Two water-cooled blocks on opposite sides of a case are fed in series, and this link takes the water from one to the other round the case's end. Both 316 compression fittings, for 3/8 in (9.53 mm) tube, point along +x in one plane: with the first tube stop as origin the second is at x = 58, y = 225 mm, and each nut covers the first 17 mm of tube. The case wall runs along y = 17.5 to x = 43.5, slopes to (117.5, 63.7), follows x = 117.5 to y = 207.5 and turns back; the link must stay inside x = 134.5, where the case's side plates end, and between y = -15 and 240, and carry 6 l/min at up to 6.9 bar and 40 °C, in 400 units a year.

The route has to turn through 180° while hugging a case with one sloping corner. Three bends in one plane do it: 45°, 45° and 90°.

- **The slope.** A square corner here would put the tube's axis 51 mm from the sloping wall, where it could be caught. The diagonal keeps it within about 26 mm and shortens the path.
- **The end run.** Its axis is at x = 127.5. The tube clears the wall by 5.2 mm and stays 2.2 mm inside the side plates' edge, which takes the knocks.
- **One radius, 22 mm.** A single bending die makes all three bends.
- **Straight ends of 57.4 and 47.5 mm.** The nuts cover 17 mm, so the ferrules grip unbent tube.

The tube is 316 to match the fittings, passivated, with a 1.2 mm wall. At 6.9 bar the hoop stress is 0.69 x 7.13 / (2 x 1.2) = 2 MPa, so bending and ferrules set the wall, not pressure.

CAD program (CadQuery, mm):

```python
"""Long tube. The first tube stop, the brief's origin, lies at (265.5, -112.5, 0) here."""

import math

import cadquery as cq

BOTH = (-1, 1)
OUTLET_X, LEG_PITCH, PORT_OFFSET = 198.5, 77, 9.5
INLET_X = OUTLET_X + LEG_PITCH
BLOCK_L = 96
BLOCK_END = {s: PORT_OFFSET + s * BLOCK_L / 2 for s in BOTH}
TUBE_D, TUBE_WALL, TUBE_R, WATER_Y = 9.53, 1.2, 22, 112.5
TUBE_STOP = 9.5
LONG_TUBE_X, LONG_TUBE_KNEE = 393, 61
LONG_TUBE_PATH = [(OUTLET_X + BLOCK_END[1] + TUBE_STOP, -WATER_Y), (LONG_TUBE_X - LONG_TUBE_KNEE, -WATER_Y),
                  (LONG_TUBE_X, LONG_TUBE_KNEE - WATER_Y), (LONG_TUBE_X, WATER_Y), (INLET_X - BLOCK_END[-1] + TUBE_STOP, WATER_Y)]

start, knee_1, knee_2, corner, end = LONG_TUBE_PATH
# Distance from a 45 degree knee to the ends of its bend, and its x and y parts on the slope
setback = TUBE_R * math.tan(math.radians(22.5))
slope = setback * math.sqrt(0.5)

path = (
    cq.Workplane("XY")
    .moveTo(*start)
    .lineTo(knee_1[0] - setback, knee_1[1])
    .tangentArcPoint((knee_1[0] + slope, knee_1[1] + slope), relative=False)
    .lineTo(knee_2[0] - slope, knee_2[1] - slope)
    .tangentArcPoint((knee_2[0], knee_2[1] + setback), relative=False)
    .lineTo(corner[0], corner[1] - TUBE_R)
    .tangentArcPoint((corner[0] - TUBE_R, corner[1]), relative=False)
    .lineTo(*end)
)

result = (
    cq.Workplane("YZ", origin=(start[0], start[1], 0))
    .circle(TUBE_D / 2)
    .circle(TUBE_D / 2 - TUBE_WALL)
    .sweep(path)
)
```
